Please design the main piece of the frame that stands inside a yard robot's track loop and carries its rails and idler. Datum: the hull's outer face, midway between the axles at axle height. The track's middle is 81 mm out.

- Foot plate, welded to your part: against the hull, 6 mm thick, from 62 mm behind to 80 mm ahead, 120 mm high. Six M6 bolts at −46, 8 and 62 mm, ±42 mm high, are tightened from outside.
- Slide rails: seats 64 mm above and below; M5 screws at −45 and 62 mm, 17.5 mm either side of the track's middle.
- Idler axle: 15 mm, 183 mm behind; slides 45 mm forward and 8 mm back; clamped to a face 110 mm out. An M6 lock bolt at −105 mm travels with it.
- Inner web, welded into your part: 4 mm thick, its near face 46 mm out, 120 mm high from 62 mm behind to 40 mm ahead, where it turns outward as the tension screw's thrust wall. It has 12 mm holes in line with the four frame bolts behind it, at −46 and 8 mm.
- Tension screw: M8, its thrust wall at 40 mm; needs spanners from outside.
- Cover posts: M5 at −131.5 and 123.5 mm, ±35 mm high.
- Sprocket: 93 mm radius, 183 mm ahead, reaching 108 mm out.

Loads: 1,030 N upward at the lower rail; 1.9 kN of idler pull. 6,000 a year, always muddy.

One bent channel gives most of these faces at once. Its two flanges, 128 mm apart outside, are the rail seats, and its outer wall clamps the axle. I cut it from 4 mm S235 and bend it twice; it is welded to the foot plate and coated with it.

The upward load acts 81 mm from the hull: 83 N m. The flanges take that as a pair of forces of 83 / 0.124 = 670 N, which is little for plates 142 mm long. They lie flat, so the load also bends them over the 40 mm between foot plate and inner web: half of it each, 515 N × 20 mm = 10,300 N mm. Along the web's 102 mm that makes 10,300 / (102 × 4² / 6) = 38 MPa, against a yield point of 235.

The outer wall runs on past the channel as two ears, 92 mm high. The rear one holds the axle's slot, 15.2 mm wide; the front one only carries cover posts. It passes 2 mm outside the sprocket.

Six 12 mm holes let a driver reach the frame bolts, and a 44 × 58 mm window admits spanners to the tension screw. Rails and posts screw into threads tapped in the plate, so no nuts are needed inside.

CAD program (CadQuery, mm):

```python
"""Track frame. +x is forward and +z up, from the brief's datum; y = 0 is the robot's middle, 142 mm inside the hull's outer face."""

import cadquery as cq

WAYS = (-1, 1)  # right, left
CLEAR = {3: 3.4, 4: 4.5, 5: 5.5, 6: 6.6, 8: 9}  # clearance holes for metric screws
WHEELBASE = 366
TRACK_Y = 223
AXLE_X = WHEELBASE / 2
SIDE_PLATE_X = -4
SIDE_SCREWS = (255, 70)
FRAME_T = 4
FRAME_OUT = 256
FRAME_HALF = 64
FRAME_X = (-62, 80)
FRAME_EARS = (-217, 136)
FRAME_EAR_HALF = 46
FRAME_BOLTS = [(x, z) for x in (-46, 8, 62) for z in (-42, 42)]
TENSION = (-8, 45)
THRUST_X = 40
LIMITER_X = -105
AXLE_HOLE = 15.2
RAIL_SCREWS = [(x, y) for x in (-45, 62) for y in (-17.5, 17.5)]
HULL_Y = 142


def side(x=0):
    """The frame's outer face, sketched in x and z from x; its normal is -y, into the frame."""
    return cq.Workplane("XZ", origin=(x, FRAME_OUT, 0))


def block(inset, radius):
    """The channel's outer block, moved in by inset, with round edges along its web."""
    return (
        cq.Workplane("XY", origin=(FRAME_X[0], HULL_Y + 0.5, 0))
        .box(
            FRAME_X[1] - FRAME_X[0],
            FRAME_OUT - inset - HULL_Y - 0.5,
            2 * (FRAME_HALF - inset),
            centered=(False, False, True),
        )
        .edges("|X and >Y")
        .fillet(radius)
    )


def adjuster_slot(x, width):
    """The slot in which a pin at x travels with the idler."""
    return side(x + sum(TENSION) / 2).slot2D(TENSION[1] - TENSION[0] + width, width).extrude(FRAME_T)


STANDOFFS = [(SIDE_PLATE_X + u * SIDE_SCREWS[0] / 2, v * SIDE_SCREWS[1] / 2) for u in WAYS for v in WAYS]


def make_track_frame():
    channel = block(0, 2 * FRAME_T).cut(block(FRAME_T, FRAME_T))
    ears = (
        side(sum(FRAME_EARS) / 2)
        .rect(FRAME_EARS[1] - FRAME_EARS[0], 2 * FRAME_EAR_HALF)
        .extrude(FRAME_T)
        .edges("|Y")
        .fillet(10)
    )
    # the driver's way to the frame bolts
    bolt_holes = side().pushPoints(FRAME_BOLTS).circle(12 / 2).extrude(FRAME_T)
    # the spanners' way to the tension screw's head and to both its nuts
    window = side(THRUST_X + 2).rect(44, 58).extrude(FRAME_T).edges("|Y").fillet(4)
    standoff_holes = side().pushPoints(STANDOFFS).circle(5 / 2).extrude(FRAME_T)
    rail_holes = (
        cq.Workplane("XY")
        .pushPoints([(x, TRACK_Y + y) for x, y in RAIL_SCREWS])
        .circle(5 / 2)
        .extrude(FRAME_HALF, both=True)
    )
    return (
        channel.union(ears)
        .cut(adjuster_slot(-AXLE_X, AXLE_HOLE))
        .cut(adjuster_slot(LIMITER_X, CLEAR[6]))
        .cut(bolt_holes)
        .cut(window)
        .cut(standoff_holes)
        .cut(rail_holes)
    )


result = make_track_frame()
```
